This is the metal top end of a drop-out fuse tube. Measure from its upper end face, along the tube's axis.

- A fuse link's 19 mm button lies on that face; its 10 mm arc tube passes down inside.
- A cap with an M22 × 1.5 internal thread clamps the button and covers the first 19 mm.
- A glass-epoxy tube, 25 mm outside, starts at 34. Its inner 17 mm is a gas-tight liner that no fastener may pierce.
- When closed, a steel fork with a 37 mm gap centres the part from 31 to 35. The fork's plate reaches 28 mm above the axis.

A hook stick pulls or pushes with 200 N, square to the axis, and needs a 24 mm opening above the fork. In a fault, up to 2.3 kN acts along the tube. Outdoor use; 3,000 a year.

Thread, tube socket and pulling ring in one piece point to a casting. Investment casting in brass CC754S gives the ring and its web directly; the bores, the thread with its relief and the pin hole are cut afterwards.

The M22 thread is 19 mm long, with a 3 mm relief behind it so the cap tightens on the button and not on the shoulder. A 13 mm bore passes the arc tube and leaves a rim for the button.

The tube is bonded 44 mm deep. Over π × 25 × 44 = 3,460 mm², 2.3 kN is only 0.7 MPa. A 3 mm cross pin backs the glue. It sits 12 mm off the axis, so it cuts the tube's wall but stays 2 mm clear of the liner.

A 34 mm collar runs in the fork with 1.5 mm each side. The ring has a 31 mm opening centred 51 mm above the axis, so the hook enters 7.5 mm above the fork's plate.

CAD program (CadQuery, mm):

```python
"""Upper ferrule."""

from math import cos, radians, sin
import cadquery as cq


def polar(r, angle, start=(0, 0)):
    return (start[0] + r * cos(radians(angle)), start[1] + r * sin(radians(angle)))


TUBE_D = 25
BORE_D = 13
THREAD_D = 22
THREAD_L = 19
RELIEF_L = 3
NECK_RELIEF_D = 19.6
FERRULE_D, FERRULE_L, SOCKET_X = 30, 78, 34
COLLAR_D, COLLAR_X = 34, (30, 44)
RING_AT, RING_D, RING_BORE, RING_T = (43, 51), 39, 31, 7
CROSS_PIN_D = 3
CROSS_PIN_DROP = 12
UPPER_PIN_X = 62


def rod(d, start, end):
    """A round along the tube's axis."""
    return cq.Workplane("YZ", origin=(start, 0, 0)).circle(d / 2).extrude(end - start)


SHOULDER_X = THREAD_L + RELIEF_L


def upper_ferrule_body():
    collar = rod(COLLAR_D, *COLLAR_X).edges("%CIRCLE").fillet(1.5)
    ring = (
        cq.Workplane("XZ")
        .center(*RING_AT)
        .circle(RING_D / 2)
        .circle(RING_BORE / 2)
        .extrude(RING_T / 2, both=True)
        .edges("%CIRCLE")
        .fillet(1.5)
    )
    # web under the ring
    web = (
        cq.Workplane("XZ")
        .polyline([
            (COLLAR_X[0] + 2, 0),
            (COLLAR_X[1] - 2, 0),
            (COLLAR_X[1] - 2, COLLAR_D / 2),
            polar(RING_D / 2 - 2, -62, RING_AT),
            polar(RING_D / 2 - 2, -125, RING_AT),
        ])
        .close()
        .extrude(RING_T / 2 - 1, both=True)
        .cut(cq.Workplane("XZ").center(*RING_AT).circle(RING_D / 2 - 2).extrude(RING_T, both=True))
    )
    # boss of the cross pin
    boss = (
        cq.Workplane("XZ")
        .center(UPPER_PIN_X, 1.5 - CROSS_PIN_DROP)
        .slot2D(14, 8, 90)
        .extrude(FERRULE_D / 2 + 0.5, both=True)
    )
    return collar.union(rod(FERRULE_D, SHOULDER_X, FERRULE_L)).union(ring).union(web).union(boss)


cross_pin_hole = (
    cq.Workplane("XZ")
    .center(UPPER_PIN_X, -CROSS_PIN_DROP)
    .circle(CROSS_PIN_D / 2)
    .extrude(FERRULE_D, both=True)
)

result = (
    rod(THREAD_D, 0, THREAD_L)
    .faces("<X")
    .edges()
    .chamfer(1)
    .union(rod(NECK_RELIEF_D, THREAD_L, SHOULDER_X))
    .union(upper_ferrule_body())
    .cut(rod(BORE_D, 0, SOCKET_X))
    .cut(rod(TUBE_D, SOCKET_X, FERRULE_L))
    .cut(cross_pin_hole)
)
```
